- Grip and front rim of a projector lens: it turns the front glass cell.
- Datum: the cell's front face.
- Cell: 84 mm collar, 6 mm long behind the datum, with three M2 holes at thirds, 3.5 mm behind. Their screws are 6 mm long, with small pan heads, 3.5 mm across and 1 mm high.
- A threaded ring, 70 mm across, closes the cell 0.1 mm behind the datum. Its spanner slots begin at 33.7 mm radius and should not be seen.
- The front glass bulges 4.4 mm ahead and must not touch a table when the lens stands on its nose.
- Light leaves a 62 mm circle, 2.4 mm behind the datum, at up to 30° from the axis. Stray reflections must not reach the screen.
- Zoom ring: front edge 17.7 mm behind, bore 94.6 mm. This part reaches into it and moves 0.8 mm either way.
- Outside limit 115 mm.
- 5 N m twist by bare hands.
- 4,000 a year.

A 30° ray from the edge of the light circle reaches 36.4 mm radius at the ring's front. The mouth opens to 39.3 mm there, through twelve small steps that break up reflections. The front stands 7 mm ahead of the datum, so the glass stays 2.6 mm behind it.

The ring is moulded in grey PC-ABS, 29 mm long, with walls of about 2.2 to 2.5 mm, but only 1.7 to 1.9 mm round the nose and under the grooves. An inner lip of 67.4 mm bore hides the spanner slots.

The outside widens from 88.2 to 92.6 mm. It carries 120 fine grooves, 0.6 mm deep, which run along the draw and give the fingers hold. The smooth rear end enters the zoom ring by 4.3 mm, with about 0.9 mm of gap.

Three inner pads bear on the cell's collar, so only these need to fit closely. The sunk screw holes through them are drilled after moulding, as radial cores would need slides. Each screw takes 40 N of a 5 N m twist.

The model, in CadQuery:

```python
"""Focus ring. z runs rearward from its front, so the datum, the cell's front face, is at z = 7 (NOSE_Z)."""

import cadquery as cq

THIRDS = (0, 120, 240)
DRAFT = 1
BLEND = 0.5  # rounds the nose's edges and the inside corners
NOSE_Z = 7
COLLAR_R = 42
COLLAR_REAR = 13
FOCUS_LENGTH, FOCUS_WALL, FOCUS_SCREW_Z, FOCUS_SEAT_R = 29, 2.2, 10.5, 44.2
NOSE_RING_R, NOSE_CHAMFER, GRIP_FRONT, GRIP_FRONT_R, FOCUS_REAR_R = 44.3, 1.2, 6.5, 45.2, 46.3
MOUTH_R, LIP_R, LIP_Z, BAFFLES = 39.8, 33.7, 6.1, 12
LIP_RELIEF = 0.4  # room for the threaded ring that closes the cell
GROOVES, GROOVE_REAR, GROOVE_W, GROOVE_DEPTH = 120, 20.5, 1.4, 0.6
M2_CLEAR = 2.2
SINK_D = 4.2


def section(points):
    """An outline in a plane through the axis: (r, z), or (r, z, radius) for a rounded corner."""
    outline = cq.Sketch().polygon([point[:2] for point in points + points[:1]])
    for r, z, radius in [point for point in points if len(point) == 3]:
        outline = outline.vertices(cq.selectors.NearestToPointSelector((r, z, 0))).fillet(radius).reset()
    return outline


drilled = True

step, slope = (MOUTH_R - LIP_R) / BAFFLES, (FOCUS_REAR_R - GRIP_FRONT_R) / (FOCUS_LENGTH - GRIP_FRONT)
baffles = [(LIP_R + (k + out) * step, LIP_Z * (1 - (k + 1) / BAFFLES)) for k in range(BAFFLES) for out in (0.1, 1)]
outside = [
    (NOSE_RING_R - 0.2 - NOSE_CHAMFER, 0, BLEND),
    (NOSE_RING_R - 0.2, NOSE_CHAMFER, BLEND),
    (NOSE_RING_R, GRIP_FRONT - 0.9),
    (GRIP_FRONT_R, GRIP_FRONT),
    (FOCUS_REAR_R, FOCUS_LENGTH),
]
inside = [
    (FOCUS_REAR_R - FOCUS_WALL, FOCUS_LENGTH),
    (GRIP_FRONT_R - FOCUS_WALL - 0.3, GRIP_FRONT),
    (COLLAR_R + 0.2, FOCUS_WALL, BLEND),
    (MOUTH_R + 0.8, FOCUS_WALL, BLEND),
    (LIP_R + 2.1, NOSE_Z),
    (LIP_R + 2 * LIP_RELIEF, NOSE_Z),
    (LIP_R, NOSE_Z - LIP_RELIEF),
    (LIP_R, LIP_Z),
]

r, z = GRIP_FRONT_R - slope, GRIP_FRONT - 1
groove_outline = cq.Wire.makePolygon(
    [
        cq.Vector(r - GROOVE_DEPTH, GROOVE_W / 5, z),
        cq.Vector(r - GROOVE_DEPTH, -GROOVE_W / 5, z),
        cq.Vector(r + GROOVE_DEPTH, -GROOVE_W * 0.8, z),
        cq.Vector(r + GROOVE_DEPTH, GROOVE_W * 0.8, z),
    ],
    close=True,
)
groove = cq.Solid.extrudeLinear(groove_outline, [], cq.Vector(slope, 0, 1) * (GROOVE_REAR - z))
grooves = cq.Workplane("XY").polarArray(0, 0, 360, GROOVES).eachpoint(lambda loc: groove.moved(loc))

# pads that bear on the focus cell
pads = (
    cq.Workplane("XY", origin=(0, 0, FOCUS_WALL))
    .polarArray(COLLAR_R - 0.06 + 1.7 / 2, 0, 360, len(THIRDS))
    .rect(1.7, 6)
    .extrude(COLLAR_REAR - FOCUS_WALL, taper=DRAFT * 0.6)
)

ring = cq.Workplane("XZ").placeSketch(section(baffles + outside + inside)).revolve().cut(grooves).union(pads)

if drilled:
    seat = cq.Workplane("YZ", origin=(FOCUS_SEAT_R, 0, FOCUS_SCREW_Z))
    screw = seat.circle(SINK_D / 2).extrude(3).union(seat.circle(M2_CLEAR / 2).extrude(-3))
    for angle in THIRDS:
        ring = ring.cut(screw.rotate((0, 0, 0), (0, 0, 1), angle))

result = ring
```
